We balance a hanging X-ray head with springs, and need the piece that turns their rising torque into a steady pull. It sits on a 30 mm shaft, which has an 8 mm cross hole 31 mm from the datum.

Over 1500 mm of rope paid out, the spring torque on the shaft climbs from 38.7 to 77.4 N m. The pull must stay at about 630 N throughout. Two 3 mm steel ropes, main and safety, run side by side. Each ends in a swaged sleeve that needs a 14 mm pocket of its own, and 1.5 turns must stay on at the bottom of the travel. The ropes run off to a pulley 400 mm away, whose middle lies 8 mm from the datum, on the side away from the cross hole.

A safety brake on the shaft can load the piece with 200 N m. Along the shaft it has 89 mm between its neighbours: 45 mm on the cross hole's side of the datum, 44 mm on the other. Radius up to 132 mm. 150 a year, indoors.

Steady pull from rising torque means a growing radius: 38.7 / 630 gives about 62 mm at the start, 77.4 / 630 gives 123 mm at the end. At the mean of 92.5 mm, 1500 mm of rope takes 2.58 turns.

So the piece is a cone with a spiral groove. The groove is 9 mm wide for both ropes and advances 11 mm a turn, which leaves a 2 mm lip. Past the working turns it stays level at 123 mm for the 1.5 turns that remain.

The blank is turned from 6061, 256 mm across and 81 mm long, and the spiral is milled with a T-slot cutter. Two 14 mm pockets from the back face, 25 degrees apart, take the sleeves.

A 50 mm hub carries the cross pin. At 200 N m each wall sees 200 / 0.04 = 5 kN on 10 x 8 mm, or 63 MPa.

The narrow end and its hub stand on the pulley's side of the datum. The other way round, the ropes would rub on the lip at the top of the travel: they would lean 14 + 8 = 22 mm in 400 mm toward the wide end, which is 2.9 mm where they pass the lip's edge, 52 mm out; an 8 mm groove draws back 1.2 mm there and has only 2 mm to spare, so the lip would stand 2.1 mm in their way and wear both. This way round the lean is 14 - 8 = 6 mm, or 0.8 mm at the lip. With the 1.2 mm that the groove draws back, this would still take up all of the 2 mm to spare, so the groove is 9 mm wide. Its lip's edge lies 55 mm out, where the ropes need 0.8 + 1.3 = 2.1 mm of the 3 mm to spare. On the groove's low side, to which the lip guides them as they wind on, they clear it by about 0.9 mm.

At the bottom of the travel the ropes lean 22 mm toward the narrow end, but the lip on that side is low: they pass its edge 30 mm out, 1.7 mm over. The groove draws back 0.4 mm the same way, so they need 1.3 mm of the 3 mm.

The shaft's designer is asked to drill the cross hole 31 mm from the datum on the pulley's side, not on the side that the brief gives. The hub ends 41 mm from the datum, within the 44 mm there, and the wide end 40 mm from it, within the 45 mm on the other side. The designer of the plate that keeps slack ropes in the groove is asked to mirror its edge about the datum too, 2 mm off this cone, and to keep it clear of the 164 mm gear that starts 46 mm from the datum.

The part in CadQuery (millimetres):

```python
"""Sheave. A cone with a spiral groove for main and safety rope: their radius grows as the springs are wound."""

from math import cos, pi, radians, sin
import cadquery as cq

SHAFT_D = 30
SHEAVE_R, SHEAVE_LEAD, SHEAVE_GROOVE, ROPE_LEAVES = (62, 123), 11, 9, 104  # the ropes' radius at the top and the bottom of the travel
DEAD_TURNS = 1.5
STAGE_STROKE = 500
STAGE_OUT = 141
LIFT_RANGE = [3 * (STAGE_OUT - STAGE_STROKE), 3 * STAGE_OUT]
SHEAVE_MEAN = sum(SHEAVE_R) / 2
SHEAVE_TURNS, SHEAVE_PAID = [length / (2 * pi * SHEAVE_MEAN) for length in (3 * STAGE_STROKE, LIFT_RANGE[1])]  # in all, and as drawn


def polar(r, angle):
    return r * cos(radians(angle)), r * sin(radians(angle))


def turned(profile, centre=(0, 0)):
    """An outline of (radius, z), revolved about a vertical axis."""
    return cq.Workplane("XZ", origin=(*centre, 0)).polyline(profile).close().revolve(360, (0, 0, 0), (0, 1, 0))


SHEAVE_FACES, SHEAVE_RIM = (-21, 40), SHEAVE_R[1] + 5
SHEAVE_PIN_X = SHEAVE_FACES[0] - 10
SHEAVE_FLARE = (SHEAVE_R[1] - SHEAVE_R[0]) / SHEAVE_TURNS / SHEAVE_LEAD
ROPE_ENDS = [SHEAVE_TURNS + DEAD_TURNS + more for more in (0, 0.07)]  # main and safety rope each have an anchor of their own


def ramp(turns, ease=0.1):
    """Level before 0 and rising evenly after it, with a round start."""
    return max(turns, 0) + max(ease - abs(turns), 0) ** 2 / (4 * ease)


def spiral(turns):
    """The middle of the two ropes, that many turns from the top of the travel: radius, angle and z. The dead turns are level; past them the groove runs out."""
    rising = turns - ramp(turns - SHEAVE_TURNS) + ramp(turns - ROPE_ENDS[1] - 0.05)
    return SHEAVE_R[0] + SHEAVE_FLARE * SHEAVE_LEAD * rising, ROPE_LEAVES + 360 * (turns - SHEAVE_PAID), SHEAVE_LEAD * (turns - SHEAVE_TURNS / 2)


SHEAVE_LIP = SHEAVE_MEAN + SHEAVE_FLARE * SHEAVE_GROOVE / 2 + 4.5  # the cone's radius at z = 0


def sheave_blank():
    (front, back), lip = SHEAVE_FACES, SHEAVE_LIP
    return turned([(SHAFT_D / 2, front - 20), (25, front - 20), (25, front), (lip + SHEAVE_FLARE * front, front), (SHEAVE_RIM, (SHEAVE_RIM - lip) / SHEAVE_FLARE), (SHEAVE_RIM, back), (SHAFT_D / 2, back)])


def groove_section(turns):
    r, angle, z = spiral(turns)
    inner, outer = polar(r - 1.5, angle), polar(r + 26, angle)
    low, high = z - SHEAVE_GROOVE / 2, z + SHEAVE_GROOVE / 2
    corners = [(*inner, low), (*outer, low), (*outer, high), (*inner, high)]
    return cq.Wire.makePolygon([cq.Vector(*p) for p in corners], close=True)


sheave = sheave_blank()
for half in range(-2, 10):
    groove = cq.Solid.makeLoft([groove_section(half / 2 + k / 32 - 0.1) for k in range(17)])
    sheave = sheave.cut(cq.Workplane(obj=groove))

for r, angle, z in map(spiral, ROPE_ENDS):  # a drilled pocket for each rope's swaged end
    pocket = turned([(0, z - 1 - 4.2), (7, z - 1), (7, SHEAVE_FACES[1]), (0, SHEAVE_FACES[1])], polar(r - 22, angle))
    inward = cq.Plane(origin=(*polar(r, angle), z), xDir=(0, 0, 1), normal=(*polar(-1, angle), 0))
    rope_hole = cq.Workplane(inward).circle(7 / 2).extrude(22)
    sheave = sheave.cut(pocket).cut(rope_hole)

sheave = sheave.cut(cq.Workplane("YZ", origin=(-30, 0, SHEAVE_PIN_X)).circle(8 / 2).extrude(60))

# Built above with its hub toward -z; its mirror image has the hub toward +z, on the pulley's side, so that the ropes clear the lip
result = sheave.mirror("XY")
```
